Two gas springs raise a centrifuge's lid, and each passes through a slot in the painted steel deck. We need a lining for that slot, so that nothing rubs on the sheet edge and the user sees a finished rim.

The slot is 24 × 56 mm with 7 mm corner radii, in 1.5 mm sheet. The long side runs front to back. As the lid moves, the 15 mm spring body and the fork at its end sweep from 21 mm in front of the slot's centre to 11 mm behind it. The fork's cross pin also passes through and reaches up to 9.2 mm to one side of the centre.

The lining goes on after the deck is fitted, from above, and must stay in place without tools. It meets spilt water and 70% ethanol. Quantity: 6,000 a year.

A lining that is pushed in by hand and then holds itself has to give and spring back, so it is moulded in EPDM, which also stands water and ethanol.

Its section is a groove that straddles the 1.5 mm sheet. Below the deck a lip stands out only 0.8 mm, little enough to fold through the slot. Above, a flange 3 mm wide and 2 mm high covers the cut edge, with its outer edge rounded to 1.5 mm for wiping.

The wall in the slot is 1.5 mm thick and leaves an opening of 21 × 53 mm. The width is the tight direction: half of 21 is 10.5 mm, so the cross pin passes with 1.3 mm to spare. Lengthwise, the sweep of 21 mm forward leaves more than 5 mm. A thicker wall would soon touch the pin. The outline follows the slot's rounded corners, so the groove fits all the way round.

CAD program (OpenSCAD, mm):

```openscad
// Strut grommet.

$fn = 96;

SKIN_T = 1.5;
SLOT_W = 24;
SLOT_L = 56;
SLOT_R = 7;

WALL = 1.5;
BORE_R = 5.5;

BARB_LIP = 0.8;
BARB_H = 2;
FLANGE_LIP = 3;
FLANGE_H = 2;
FLANGE_FILLET = 1.5;

eps = 0.01;

module rounded_rect(w, l, r) {
    offset(r = r) square([w - 2 * r, l - 2 * r], center = true);
}

// Slot outline grown by lip
module slot(lip = 0) {
    rounded_rect(SLOT_W + 2 * lip, SLOT_L + 2 * lip, SLOT_R + lip);
}

// Flange with its top outer edge rounded
module flange() {
    r = SLOT_R + FLANGE_LIP;
    x = SLOT_W / 2 + FLANGE_LIP - r;
    y = SLOT_L / 2 + FLANGE_LIP - r;
    hull()
        for (sx = [-1, 1], sy = [-1, 1])
            translate([sx * x, sy * y, 0])
                rotate_extrude()
                    polygon(concat(
                        [[0, 0], [r, 0]],
                        [for (a = [0 : 3.75 : 90])
                            [r - FLANGE_FILLET + FLANGE_FILLET * cos(a),
                             FLANGE_H - FLANGE_FILLET + FLANGE_FILLET * sin(a)]],
                        [[0, FLANGE_H]]
                    ));
}

difference() {
    union() {
        // Lip behind the skin
        translate([0, 0, -SKIN_T - BARB_H])
            linear_extrude(BARB_H) slot(BARB_LIP);

        // Neck through the slot, run into the lip and the flange
        translate([0, 0, -SKIN_T - BARB_H / 2])
            linear_extrude(SKIN_T + BARB_H / 2 + FLANGE_H / 2) slot();

        flange();
    }

    translate([0, 0, -SKIN_T - BARB_H - eps])
        linear_extrude(SKIN_T + BARB_H + FLANGE_H + 2 * eps)
            rounded_rect(SLOT_W - 2 * WALL, SLOT_L - 2 * WALL, BORE_R);
}
```
